- Gear on a small servo that turns a drone's sensor head. The servo moves 180° and the head must turn 360°.
- Datum: deck under the gear, z up; mm.
- Servo above, output pointing down: its face is at z 5.2. The 15-tooth spline, 3.0 across the tips and 2.6 at the roots, ends at z 1.9.
- Driven pinion: 14 teeth, module 0.4, 20°, from z 1.25 to 3.15, with its axis 8.4 away. A collar 6.8 across sits directly on top of its teeth.
- A bearing plate lies between z 4.2 and 5.2, with a 5.2 hole round the servo's output.
- A pip on the deck, 3 across, ends at z 1.0 below the gear's centre.
- Peak torque at the servo 14 mN m; the head reverses constantly.
- No screw can be reached once it is fitted.
- 50,000 a year.

Half a turn in and a whole turn out means 2:1, so 28 teeth of module 0.4. The pitch radii are then 5.6 and 2.8 mm, which add up to the 8.4 mm spacing.

The tooth force at peak is 14 / 5.6 = 2.5 N. On a face 1.65 mm wide that gives 2.5 / (1.65 x 0.4 x 0.35), about 11 MPa at the root, which nylon carries. PA6 also runs quietly and takes the shocks of reversing. The teeth are thinned for 0.08 mm of backlash, so moulding scatter doesn't jam the pair.

The toothed disc lies from z 1.25 to 2.9, 0.25 mm below the pinion's collar. A 4.8 mm hub rises into the bearing plate's hole to grip more of the spline. The serrated bore is 0.02 mm tight, so the wheel is simply pressed on. If it creeps down, the pip stops it after 0.25 mm. A 1.6 mm hole at the closed end lets air out during pressing.

The part in build123d (millimetres):

```python
"""Pan wheel. The origin is on its axis, level with its underside, 1.25 above the deck; the pinion lies toward 295 degrees."""

import math
from build123d import *

THIN = 1.0
DRAFT = 1.0
SERVO_OUT = 3.3
SPLINE_TEETH, SPLINE_D, SPLINE_ROOT = 15, 3, 2.6  # the 15T spline of sub-micro servos
MODULE = 0.4
WHEEL_TEETH = 28
WHEEL_T = 1.65
BACKLASH = 0.08
PAN_SERVO_ANGLE = 115
WHEEL_Z = 1.25
RETAINER_Z = 4.2


def tan(angle):
    return math.tan(math.radians(angle))


def polar(r, angle):
    return r * math.cos(math.radians(angle)), r * math.sin(math.radians(angle))


def outline(points, radius=0, inset=0.0, z=0.0):
    """A polygon at height z, moved in by inset, with its corners rounded."""
    radii = list(radius) if isinstance(radius, (list, tuple)) else [radius] * len(points)
    spots = [Vector(x, y, z) for x, y in points]
    turn = math.copysign(1, sum(a.cross(b).Z for a, b in zip(spots, spots[1:] + spots[:1])))
    corners = []
    for k, spot in enumerate(spots):
        u, v = (spot - spots[k - 1]).normalized(), (spots[(k + 1) % len(spots)] - spot).normalized()
        inward = Vector(0, 0, turn).cross(u + v) / (1 + u.dot(v))
        spot, convex, half = spot + inward * inset, math.copysign(1, u.cross(v).Z * turn), math.acos(max(-1, min(1, u.dot(v)))) / 2
        r = max(radii[k] - convex * inset, 0.2) if radii[k] else 0
        corners.append((spot - u * r * math.tan(half), spot + inward.normalized() * convex * r * (1 / math.cos(half) - 1), spot + v * r * math.tan(half), r))
    edges = []
    for (a, b, c, r), following in zip(corners, corners[1:] + corners[:1]):
        edges += [*([Edge.make_three_point_arc(a, b, c)] if r else []), Edge.make_line(c, following[0])]
    return Wire(edges)


def prism(points, z0, z1, draft=DRAFT, radius=0, inset=0.0):
    """A drafted extrusion: true to size at z0, narrowing toward z1."""
    return Solid.make_loft([outline(points, radius, inset, z0), outline(points, radius, inset + abs(z1 - z0) * tan(draft), z1)], ruled=True)


def rod(start, way, d, length, draft=0.0):
    """A round pin of diameter d at start, narrowing along way."""
    plane = Plane(Vector(start), z_dir=Vector(way))
    return Solid.make_cone(d / 2, d / 2 - length * tan(draft), length, plane) if draft else Solid.make_cylinder(d / 2, length, plane)


def post(x, y, d, z0, z1, draft=0.0):
    return rod((x, y, z0), (0, 0, z1 - z0), d, abs(z1 - z0), draft)


def spline(z0, z1, play=0.0):
    """A servo's serrated output, with so much play on its diameters."""
    return prism([polar(((SPLINE_D, SPLINE_D, SPLINE_ROOT, SPLINE_ROOT)[k] + play) / 2, (tooth + share) * 360 / SPLINE_TEETH)
                  for tooth in range(SPLINE_TEETH) for k, share in enumerate((-0.1, 0.1, 0.4, 0.6))], z0, z1, 0)


def gear(teeth, z0, z1, phase):
    """An involute spur gear, 20 degrees, thinned by half the backlash; a tooth points to the angle phase."""
    pitch = MODULE * teeth / 2
    base, root, tip = pitch * math.cos(math.radians(20)), pitch - 1.25 * MODULE, pitch + MODULE
    involute = lambda r: math.tan(a := math.acos(min(1, base / r))) - a
    half = lambda r: math.degrees((math.pi * MODULE - BACKLASH) / 4 / pitch + involute(pitch) - involute(r))
    edges = []
    for k in range(teeth):
        at = lambda r, way, turn=0: Vector(*polar(r, phase + (k + turn) * 360 / teeth + way * half(r)), z0)
        for way in (-1, 1):
            edges += [Edge.make_line(at(root, way), at(base, way)), Edge.make_three_point_arc(at(base, way), at((base + tip) / 2, way), at(tip, way))]
        edges += [Edge.make_line(at(tip, -1), at(tip, 1)), Edge.make_line(at(root, 1), at(root, -1, 1))]
    return Solid.extrude(Face(Wire(edges)), (0, 0, z1 - z0))


# Pressed onto the servo's 15T spline, and kept there by a pip on the deck
with BuildPart() as wheel:
    add([gear(WHEEL_TEETH, 0, WHEEL_T, PAN_SERVO_ANGLE + 180), post(0, 0, 4.8, WHEEL_T, 3.6)])
    add([spline(RETAINER_Z + THIN - SERVO_OUT - WHEEL_Z, 4, -0.02), post(0, 0, 1.6, -1, 1)], mode=Mode.SUBTRACT)

result = wheel.part
```
